Each of a motor's twelve stator teeth needs an insulating end piece at both ends of the stack, and I want one part for all: 24 a motor, 480,000 a year. Datum: the stack's end face, with radius from the motor's axis.

The tooth is 12.5 wide from radius 43.5 to 52, with 1.6 mm holes on its centre line at radius 42.8 and 53.5. Slot film 0.25 thick stands 2.6 above the stack, just inside the tooth's edges and just outside radius 52. The coil is 94 turns of 0.63 wire, wound under tension between those radii, 7 deep at its outer end.

At one end of the motor a circuit board, 1.6 thick, rests 13 above the stack. It has a 2.1 hole at radius 53.55, and 1.4 holes 4.5 to each side of it for 1 mm terminal pins.

Stay between radius 41 and 56 and below 18 high. It sees winding heat up to 155 °C, and soldering.

Soldering beside it and 155 °C in service rule out the cheaper nylons, so I mould it in PPS-GF40. It parts on the face that lies on the stack.

The wire turns over a bar 12 mm wide, which leaves room for the film on both sides, and 4.5 high with rounded edges so that the enamel is not bent sharply. The bar is hollow underneath, with walls of about 2 mm, to mould evenly.

Two cheeks, 19 wide and 11.5 high, hold the coil: 4.5 of bar and 7 of wire just fit below their tops. The inner cheek is 2.2 thick. The outer one is 2.6, as it also takes the two terminal pins in holes 3.5 deep.

Two pegs of 1.66 mm press into the 1.6 mm holes and hold the piece until the coil ties it down. On the outer cheek a 1.5 mm stand brings the board to its height of 13, and a 1.8 mm peg locates it. At the other end of the motor these stay unused.

CAD program (FreeCAD, mm):

```python
"""Tooth insulator. Pressed into one end of a tooth by two pegs: a rounded bar between two cheeks. The outer cheek takes two terminals, and a stand with a peg for the connection ring."""

import math
import FreeCAD as App
import Part
from FreeCAD import Vector

DRAFT, RESIN_DRAFT = 1, 0.5
TOOTH_W = 12.5
SHOE_BACK = 43.5
YOKE_FLAT = 52
PEG_D, PEG_FIT, PEG_L, PEG_RADII = 1.6, 0.06, 2.5, (42.8, 53.5)
LINER_T = 0.25
CUFF = 2.6
BAR_R, BAR_WALL = 1.9, 2
BAR_H = CUFF + BAR_R
CHEEK_H, CHEEK_W, INNER_CHEEK_T, OUTER_CHEEK_T = 11.5, 19, 2.2, 2.6
OUTER_CHEEK_AT = YOKE_FLAT + LINER_T + OUTER_CHEEK_T / 2
STAND_W = 4
STAND_H = 1.5
RING_PEG_D = 1.8
TERMINAL_D = 1
TERMINAL_IN = 3.5
TERMINAL_PITCH = 9
TERMINAL_FIT = 0.01
BOARD_T = 1.6


def lean(height, angle):
    return abs(height) * math.tan(math.radians(angle))


TERMINALS = [(OUTER_CHEEK_AT, side * TERMINAL_PITCH / 2) for side in (1, -1)]


def rounded_rectangle(center, length, width, radius):
    x, y = length / 2 - radius, width / 2 - radius
    corners = ((x, y, 0), (-x, y, 90), (-x, -y, 180), (x, -y, 270))
    arcs = [Part.makeCircle(radius, center + Vector(u, v, 0), Vector(0, 0, 1), a, a + 90) for u, v, a in corners]
    edges = []
    for arc, following in zip(arcs, arcs[1:] + arcs[:1]):
        edges += [arc, Part.makeLine(arc.Vertexes[-1].Point, following.Vertexes[0].Point)]
    return Part.Wire(edges)


def insulator_pocket():
    x, height = (SHOE_BACK + YOKE_FLAT) / 2, BAR_H - BAR_WALL
    length, width = YOKE_FLAT - SHOE_BACK - 1, TOOTH_W - 2 * (LINER_T + BAR_WALL)
    inset = lean(height, DRAFT)
    bottom = rounded_rectangle(Vector(x, 0, 0), length, width, 1)
    top = rounded_rectangle(Vector(x, 0, height), length - 2 * inset, width - 2 * inset, 1 - inset)
    return Part.makeLoft([bottom, top], True, True)


slope, half = lean(CHEEK_H, RESIN_DRAFT + 0.1), TOOTH_W / 2 - LINER_T

cheeks = []
for u, t in ((SHOE_BACK - INNER_CHEEK_T / 2, INNER_CHEEK_T), (OUTER_CHEEK_AT, OUTER_CHEEK_T)):
    cheek = Part.makeWedge(
        u - t / 2, 0, -CHEEK_W / 2, -CHEEK_W / 2 + slope, u - t / 2 + slope,
        u + t / 2, CHEEK_H, CHEEK_W / 2, CHEEK_W / 2 - slope, u + t / 2 - slope,
    )
    cheek.rotate(Vector(0, 0, 0), Vector(1, 0, 0), 90)
    corners = [e for e in cheek.Edges if e.CenterOfMass.z > CHEEK_H - 0.01 and abs(e.CenterOfMass.y) > 1]
    cheeks.append(cheek.makeFillet(3, corners))

bar_points = [(-half, 0), (half, 0), (half - 0.05, BAR_H), (0.05 - half, BAR_H), (-half, 0)]
profile = Part.makePolygon([Vector(SHOE_BACK - 1, y, z) for y, z in bar_points])
bar = Part.Face(profile).extrude(Vector(OUTER_CHEEK_AT - SHOE_BACK + 1, 0, 0))
corners = [e for e in bar.Edges if e.CenterOfMass.z > BAR_H - 0.01 and abs(e.CenterOfMass.y) > 1]
bar = bar.makeFillet(BAR_R - 2 * LINER_T, corners)

insulator = bar.multiFuse(cheeks).removeSplitter()
insulator = insulator.cut(insulator_pocket())

pegs = [Part.makeCylinder((PEG_D + PEG_FIT) / 2, PEG_L, Vector(r, 0, -PEG_L)) for r in PEG_RADII]
insulator = insulator.multiFuse(pegs).removeSplitter()
insulator = insulator.makeChamfer(0.3, [e for e in insulator.Edges if e.CenterOfMass.z < -PEG_L + 0.01])

stand_t = OUTER_CHEEK_T - 2 * slope
stand = Part.makeBox(stand_t, STAND_W, STAND_H, Vector(OUTER_CHEEK_AT - stand_t / 2, -STAND_W / 2, CHEEK_H))
ring_peg_l = STAND_H + BOARD_T + 0.8
ring_peg = Part.makeCylinder(RING_PEG_D / 2, ring_peg_l, Vector(OUTER_CHEEK_AT, 0, CHEEK_H))
insulator = insulator.multiFuse([stand, ring_peg]).removeSplitter()
insulator = insulator.makeChamfer(0.5, [e for e in insulator.Edges if e.CenterOfMass.z > CHEEK_H + ring_peg_l - 0.01])

for x, y in TERMINALS:
    hole = Part.makeCylinder((TERMINAL_D - TERMINAL_FIT) / 2, TERMINAL_IN, Vector(x, y, CHEEK_H - TERMINAL_IN))
    insulator = insulator.cut(hole)

result = insulator
Part.show(result)
```
